A robot base has a 1.05 kg battery pack that must stay put when the robot bumps into things, and must be quick to change. Datum: the tops of two cast lugs, with the pack's centre between them.

- Pack: 70 wide, 132 long, 57 high; its top is at 55.8.
- Lugs: 10 across, M4 threads 7.5 deep, 88 either side of centre along the pack's length.
- Sponge cushions, 36 x 50 x 8, go between this part and the pack: two on top, 39 either side of centre, and one at each end. They should be squeezed by 1 to 1.5. No metal may touch the pack.
- Sponge under the pack pushes it up with about 120 N.
- The hull's wall and a cast fence, lined with the same cushions, hold the pack's two long sides.
- The deck's underside is at 67.
- Screws are turned from straight above.
- 200 needed a year.

One bent strip can hold the pack from above and at both ends, so this is a hat shape, laser cut from 1.9 mm 5052-H32 and folded on a brake. The alloy takes the 2 mm inside bends, and no tool has to be paid for.

The cushions set the inside. Over the pack I leave 6.5 mm, which squeezes the 8 mm sponge by 1.5, and at each end 7 mm, which squeezes it by 1. That gives 62.3 mm of height and 146 mm between the legs. The top comes to 64.2 mm, 2.8 mm below the deck.

The strap is 44 mm wide. The two upper cushions lie 35 mm from the legs and push with 60 N each. Even if the corners were hinges, the top would have 60 x 35 / 26.5 = 79 MPa, well below yield.

The feet reach out to 98 mm, with 5 mm holes at 88 mm. A screw head there stands almost 10 mm clear of the leg, so a key comes straight down on it.

The model, in OpenSCAD:

```openscad
// Battery strap.

$fn = 96;
eps = 0.01;

BOTTOM_Z = 28;
WALL = 4;
FLOOR_Z = BOTTOM_Z + WALL;
LUG_Z = 40;
BATTERY = [70, 132, 57];
FOAM = [60, 20, 10];  // two strips of soft EPDM sponge, 50 kPa at this squeeze: 120 N; thick enough to take up the cast floor's error
FOAM_SQUEEZE = 3.2;
BATTERY_Z = FLOOR_Z + FOAM[2] - FOAM_SQUEEZE;
CUSHION = [36, 50, 8];
STRAP_ROOM = CUSHION[2] - 1.5;  // over the pack
LEG_ROOM = CUSHION[2] - 1;      // at its ends
STRAP_W = 44;
STRAP_T = 1.9;
STRAP_R = 2;
STRAP_SPAN = BATTERY[1] + 2 * LEG_ROOM;
STRAP_END = 98;
STRAP_SCREW = 88;
STRAP_CORNER = 5;
STRAP_HOLE = 5;
STRAP_H = BATTERY_Z + BATTERY[2] + STRAP_ROOM - LUG_Z;

leg = STRAP_SPAN / 2 + STRAP_T / 2;
foot = STRAP_T / 2;
top = STRAP_H + STRAP_T / 2;
margin = 10;  // the profile runs on past the ends and below the feet

// Everything below the strap's middle line, grown by side, with its bends rounded
module below(side, top_r, foot_r) {
    offset(r = -foot_r) offset(delta = foot_r)
        offset(r = top_r) offset(delta = -top_r)
            offset(delta = side)
                polygon([
                    [-STRAP_END - margin, -margin],
                    [STRAP_END + margin, -margin],
                    [STRAP_END + margin, foot],
                    [leg, foot],
                    [leg, top],
                    [-leg, top],
                    [-leg, foot],
                    [-STRAP_END - margin, foot]
                ]);
}

module profile() {
    difference() {
        below(STRAP_T / 2, STRAP_R + STRAP_T, STRAP_R);
        below(-STRAP_T / 2, STRAP_R, STRAP_R + STRAP_T);
    }
}

module outline() {
    difference() {
        offset(r = STRAP_CORNER) offset(delta = -STRAP_CORNER)
            square([STRAP_W, 2 * STRAP_END], center = true);
        for (y = [-STRAP_SCREW, STRAP_SCREW])
            translate([0, y]) circle(d = STRAP_HOLE);
    }
}

intersection() {
    rotate([90, 0, 90])
        linear_extrude(height = STRAP_W + 2 * eps, center = true)
            profile();
    translate([0, 0, -1])
        linear_extrude(height = 2 * STRAP_H)
            outline();
}
```
